- Armour that covers the top and sides of a toy robot's thigh. A child pushes it on from above and can pull it off.
- Datum: the thigh's lift pin, with x outward, y up and z from the middle plane.
- The thigh is 23 mm wide up to x = 41, then narrows to 12.4 mm at x = 52. Its top rises from y = 17 at x = 17 to y = 19 at x = 66. From x = 17 toward the hip it climbs to y = 23.5.
- Two sockets in that top, 3.1 mm across and right through its 1.5 mm wall, at x = 24 and 46. The thigh is hollow below them.
- Two studs on each side, about 2.2 mm across at the tip, at (17, -3) and (41, -3). They reach z = 15.8.
- Keep between x = 6 (hip joint) and x = 66 (moving shin), and below y = 28.
- Loads: foam darts of 1 g, knocks and falls indoors.
- 300,000 a year.

The plate has to snap over four studs and stay square on the thigh. I make it an ABS channel with 1.5 mm walls, moulded open side down.

The cheeks lean out about 2 degrees, which frees them from the core and gives the studs a lead-in. At the studs the inside is about 15.2 mm from the middle, so each cheek springs out by some 0.55 mm before its 2.4 mm holes drop over them. These holes lie across the pull, so slides form them.

Two pegs hang from the roof and reach 2.4 mm below the thigh's top, so they pass right through the sockets and bear on the full 1.5 mm of wall. They take push along and across the thigh, so the studs only have to hold the plate down. The pegs taper from about 3.1 to 2.9 mm for release.

The ends stop at x = 7 and about 64, clear of hip and shin. The roof starts only at about x = 19.5, because the thigh's top climbs toward the hip. A raised strip on each cheek and a 13.2 mm notch between two ears at the outer end complete the form.

The part in CadQuery (millimetres):

```python
"""Wide thigh plate."""

import math
import cadquery as cq

WALL = 1.5
PLATE_PEGS, PEG_D = [(24, 17.3, 23.8), (46, 18.2, 24.4)], 3  # x, thigh's top, plate's roof
THIGH_PLATE_ROWS = [(5, 12, 16, 24), (44, 12, 16, 25), (54, 8, 9.5, 26), (66, 8, 9.5, 29)]
THIGH_PLATE_SIDE = [(7, -12, 9), (42, -12), (50, -5), (60, -2, 4), (64.5, 25, 4), (54, 26.5), (50, 30), (20, 28), (19, 19), (7.5, 12, 9)]
THIGH_PLATE_HOLES, PLATE_HOLE_D = [(17, -3), (41, -3)], 2.4
THIGH_PLATE_STRIP = (30, -12, 12)
ALONG_X = cq.Plane.named("YZ")  # features along +x, sketched in y and z


def both_sides(half):
    """An outline that is symmetric about the x axis, from its half at +y."""
    return [*half, *((p[0], -p[1], *p[2:]) for p in reversed(half))]


def rim(corners, inset=0, z=0):
    """The closed outline through corners (x, y) or (x, y, radius), moved in by inset."""
    points = [cq.Vector(c[0], c[1], z) for c in corners]
    hand = math.copysign(1, sum(a.x * b.y - a.y * b.x for a, b in zip(points, points[1:] + points[:1])))
    turns = []
    for k, corner in enumerate(corners):
        a = (points[k] - points[k - 1]).normalized()
        b = (points[(k + 1) % len(points)] - points[k]).normalized()
        tip = points[k] + cq.Vector(-a.y - b.y, a.x + b.x, 0) * (hand * inset / (1 + a.dot(b)))
        if len(corner) < 3:
            turns.append([tip])
            continue
        r = corner[2] - inset
        half = math.acos(a.dot(b)) / 2
        turns.append([
            tip - a * (r * math.tan(half)),
            tip + (b - a).normalized() * (r * (1 / math.cos(half) - 1)),
            tip + b * (r * math.tan(half)),
        ])
    edges = []
    for turn, following in zip(turns, turns[1:] + turns[:1]):
        if len(turn) == 3:
            edges.append(cq.Edge.makeThreePointArc(*turn))
        if (turn[-1] - following[0]).Length > 1e-6:
            edges.append(cq.Edge.makeLine(turn[-1], following[0]))
    return cq.Wire.assembleEdges(edges)


def flattened(face):
    """The face as a true plane if its outline is flat, else as it is."""
    try:
        return cq.Face.makeFromWires(face.outerWire())
    except ValueError:
        return face


def lofted(outlines):
    """A ruled loft whose flat sides are true planes."""
    faces = cq.Solid.makeLoft(outlines, True).Faces()
    return cq.Solid.makeSolid(cq.Shell.makeShell([flattened(face) for face in faces]))


def make_thigh_plate():
    def form(wall):
        solid = lofted([
            rim(both_sides([(-16, shoulder + 1.2), (top - 6, shoulder, 5), (top, roof, 3.5)]), wall, x)
            for x, roof, shoulder, top in THIGH_PLATE_ROWS
        ])
        return cq.Workplane(obj=solid.moved(cq.Location(ALONG_X)))

    x, low, high = THIGH_PLATE_STRIP
    shoulder = THIGH_PLATE_ROWS[0][2]
    strip = lofted([
        cq.Wire.makePolygon([(x - w, y, -z), (x + w, y, -z), (x + w, y, z), (x - w, y, z)], close=True)
        for y, w, z in ((low - 2, 4.2, shoulder + 2.2), (high - 2, 3, shoulder + 1.3), (high, 1.6, shoulder + 0.6))
    ])
    side = cq.Workplane("XY").newObject([rim(THIGH_PLATE_SIDE, z=-20)]).toPending().extrude(40)
    plate = form(0).union(cq.Workplane(obj=strip)).cut(form(WALL)).intersect(side)

    # the notch between its ears
    notch = (
        cq.Workplane("XY", origin=(0, 0, -6.6))
        .polyline([(51, 19), (70, 19), (70, 32), (49, 32)])
        .close()
        .extrude(13.2)
    )
    plate = plate.cut(notch)

    for x, y, roof in PLATE_PEGS:
        end, bevel = y - 2.4, 0.3
        r0 = (PEG_D + (roof - y) / 45) / 2
        r = r0 - (roof - end - bevel) * math.tan(math.radians(0.7))
        peg = (
            cq.Workplane("XY", origin=(x, 0, 0))
            .polyline([(0, roof), (r0, roof), (r, end + bevel), (r - bevel, end), (0, end)])
            .close()
            .revolve(360, (0, 0, 0), (0, 1, 0))
        )
        plate = plate.union(peg)

    holes = (
        cq.Workplane("XY", origin=(0, 0, -20))
        .pushPoints(THIGH_PLATE_HOLES)
        .circle(PLATE_HOLE_D / 2)
        .extrude(40)
    )
    return plate.cut(holes)


result = make_thigh_plate()
```
